The handles of a wafer carrier stand on four posts. Under each post, below the carrier's 2 mm cover, a part must carry the pull into the side wall. Datum: the post's axis and the cover's underside.

- Pull: 68 N upward on the axis.
- The post is held by a countersunk M4 x 16 screw from below. The screw's tip must end 6.5 mm above the datum, where it supports a spring.
- Wall: inner face 23 mm from the axis, 3.5 mm thick. One M3 x 10 screw comes through it 6.5 mm below the datum, 10 mm to the left of the axis at two corners and 10 mm to the right at the other two.
- The gap in the wall's ledge is 30.4 mm wide.
- Frames pass below: stay within 15 mm of the cover.
- One part for all corners. 6,000 a year.

The screw decides the thickness. An M4 x 16 whose tip must stand 6.5 mm above the cover's underside has its head 9.5 mm below it, so the block is 9.5 mm thick with the countersink in its lower face. It is milled from 6061-T6, tumbled and anodised.

In plan it is 29 x 30 mm: 23 mm from the axis to the wall and 6 mm beyond the axis, with 0.2 mm of play at each side of the gap.

The pull acts 23 mm from the wall and tries to tip the block about its top edge. The M3 screw sits 6.5 mm below that edge and sees 68 x 23/6.5 = 241 N, light work for an M3. Its thread is 7.5 mm deep for the 6.5 mm that the screw reaches.

I tap that thread on both sides of the axis. One is always spare, and the same block serves every corner.

The part in build123d (millimetres):

```python
"""Handle block. Hangs under z = 0 round the post's axis; tapped twice, so that it serves at each corner."""

from build123d import *

WIDTH = 389
HALF = WIDTH / 2
CLEAR = {2.5: 2.9, 3: 3.4, 4: 4.5}
SINK = 2.24  # ISO 10642 head, in diameters
WALL = 3.5
INNER = HALF - WALL
TOP_Z = 178.5
BAR_TAP = 7.5
HANDLE_X = 168
BLOCK_L = 30
BLOCK_W = 29
BLOCK_T = 9.5
BLOCK_SCREW_Y = 10
BLOCK_SCREW_Z = 172
HANGING = (Align.CENTER, Align.CENTER, Align.MAX)

end = INNER - HANDLE_X
with BuildPart() as block:
    with Locations((end - BLOCK_W / 2, 0)):
        Box(BLOCK_W, BLOCK_L, BLOCK_T, align=HANGING)
    with Locations(Location((0, 0, -BLOCK_T), (180, 0, 0))):
        CounterSinkHole(CLEAR[4] / 2, 4 * SINK / 2, counter_sink_angle=90)
    with Locations([Location((end, s * BLOCK_SCREW_Y, BLOCK_SCREW_Z - TOP_Z), (0, 90, 0)) for s in (-1, 1)]):
        Hole(3 / 2, BAR_TAP)

result = block.part
```
